This part closes the rear of the water tank around a CO2 incubator's chamber. We need 3,000 a year.

All positions are from the chamber's middle, seen from the front, with x to the right and z up.
- The tank's wrap is 1.2 mm stainless sheet. Inside, it is 591.4 mm wide on x = 0 and runs from z = -365.7 to +382.7, with 23.8 mm corner radii. Your part finishes flush with its rear edge.
- An access tube, 31.75 mm outside, passes through at x = -190, z = +240 and must be sealed to your part.
- Two upright stays, already fixed to the chamber, end against your part's inner face. Their flat flanges cover x = -87 to -74 and x = 93 to 106, from z = -300 to +140.

The tank is vented and filled to its roof, so the load is 748 mm of water, at up to 50 °C. Once your part is on, nobody can reach inside.

The plate must hold 748 mm of water, 7.3 kPa at its foot, and be joined from outside only. I laser-cut it flat from 1.2 mm 304, the same thickness as the wrap, so both edges melt evenly in the TIG seam. It is passivated after welding.

It measures 591.3 x 748.3 mm with 23.75 mm corners. That leaves 0.05 mm a side in the wrap, close enough to weld.

The stays can't be reached from within, so ten 6 mm holes lie over their flanges, five to a stay at 100 mm pitch, and are filled by plug welds. Beside them the widest free strip is then 215 mm, from x = -81 to the wall. In plain bending it sees 0.0073 x 215² / (2 x 1.2²) = 117 MPa, a little over half the yield of 304. The lowest plug weld carries about 0.0065 x 197 x 100 = 128 N.

The tube's hole is 32.15 mm, 0.2 mm clear all round for its weld.

The model, in build123d:

```python
"""Jacket back, drawn lying flat: y here is the brief's z, and the outer face is at z = 0."""

from build123d import *

T = 1.2
CHAMBER_W = 541
CHAMBER_H = 681
COVE = 25
WATER, WATER_TOP = 24, 41
STAY_X = 90
STAY_BACK_Z = -80
PLUG_WELD = 6
PLUG_OFF = 9
PLUG_WELDS = range(-200, 201, 100)
JACKET_W = CHAMBER_W + 2 * WATER + 4 * T
JACKET_LOW, JACKET_TOP = -CHAMBER_H / 2 - WATER - 2 * T, CHAMBER_H / 2 + WATER_TOP + 2 * T
WELD_GAP = 0.2
ACCESS = (-190, 240)
ACCESS_D = 31.75


def pierce(plane, spots, shape, reach=3):
    """Cuts a shape, or a hole of that diameter, at each spot, to reach on both sides of the plane."""
    with BuildSketch(plane) as cuts, Locations(*spots):
        Circle(shape / 2) if isinstance(shape, (int, float)) else add(shape)
    extrude(cuts.sketch, reach, both=True, mode=Mode.SUBTRACT)


def oblong(w, h, r=0):
    with BuildSketch() as outline:
        RectangleRounded(w, h, r) if r else Rectangle(w, h)
    return outline.sketch


def jacket_outline(inset=0):
    return oblong(JACKET_W - 2 * inset, JACKET_TOP - JACKET_LOW - 2 * inset, COVE - inset).moved(Pos(0, (JACKET_TOP + JACKET_LOW) / 2))


with BuildPart() as part:
    extrude(jacket_outline(T + 0.05), T)
    pierce(Plane.XY, [ACCESS], ACCESS_D + 2 * WELD_GAP)
    pierce(Plane.XY, [(s * STAY_X + PLUG_OFF, STAY_BACK_Z + z) for s in (-1, 1) for z in PLUG_WELDS], PLUG_WELD)

result = part.part
```
